- Purpose: this plate keeps the rod bushing in the front block of an air cylinder, and passes the clamping force of four nuts to that block.
- Datum: the face that meets the 50.8 mm square block.
- Bushing: its 33.25 mm collar pushes on the datum face with up to 1.2 kN from air pressure. Its 28.55 mm nose passes through, ends 15.9 mm in front of the datum and must project 6.35 mm from the plate. The bushing must be free to shift sideways by a few hundredths.
- Clamping rods: 6.35 mm over their threads, on a 36.3 mm square about the axis.
- Nuts: 11.1 mm across flats, each pressing with 8.7 kN.
- Oil mist and dust. Needed: 1,200 a year.

The nose length and its projection set the thickness at 9.5 mm. I cut the plate from the same 50.8 mm square section as the block behind it, in 6061-T6, then mill and black anodise it.

The central hole is 28.7 mm. It gives the nose 0.15 mm of play, so the bushing can follow the rod, yet leaves a ledge under the 33.25 mm collar. At 1.2 kN that ledge carries less than 10 MPa.

The rod holes are 6.6 mm. Each nut bears on a ring of about 55 mm², so 8.7 kN gives roughly 160 MPa. The aluminium takes that without a washer. Both edges of the central hole are broken by 0.4 mm.

The model, in build123d:

```python
"""Retainer."""

from build123d import *

INCH = 25.4
EDGE = 0.4  # edge break of the machined pieces
BLOCK = 2 * INCH
RETAINER_L = 3 / 8 * INCH
TIE_SQUARE = 1.43 * INCH  # NFPA tie-rod pattern
TIE_HOLE = 6.6
NOSE_BORE = 28.7
TIE_SPOTS = [(x * TIE_SQUARE / 2, y * TIE_SQUARE / 2) for x, y in ((1, 1), (-1, 1), (-1, -1), (1, -1))]
UP = (Align.CENTER, Align.CENTER, Align.MIN)


def block_outline():
    with BuildSketch(mode=Mode.PRIVATE) as outline:
        Rectangle(BLOCK, BLOCK)
        chamfer(outline.vertices(), EDGE)
    return outline.sketch


def square_block(length):
    """A length of the 2 in square section with its four tie-rod holes."""
    with BuildPart(mode=Mode.PRIVATE) as block:
        extrude(block_outline(), length)
        chamfer(block.edges().filter_by(Plane.XY), EDGE)
        with Locations(*TIE_SPOTS):
            Cylinder(TIE_HOLE / 2, length, align=UP, mode=Mode.SUBTRACT)
    return block.part


with BuildPart() as retainer:
    add(square_block(RETAINER_L))
    Cylinder(NOSE_BORE / 2, RETAINER_L, align=UP, mode=Mode.SUBTRACT)
    chamfer([e for e in retainer.edges().filter_by(GeomType.CIRCLE) if e.radius > TIE_HOLE], EDGE)

result = retainer.part
```
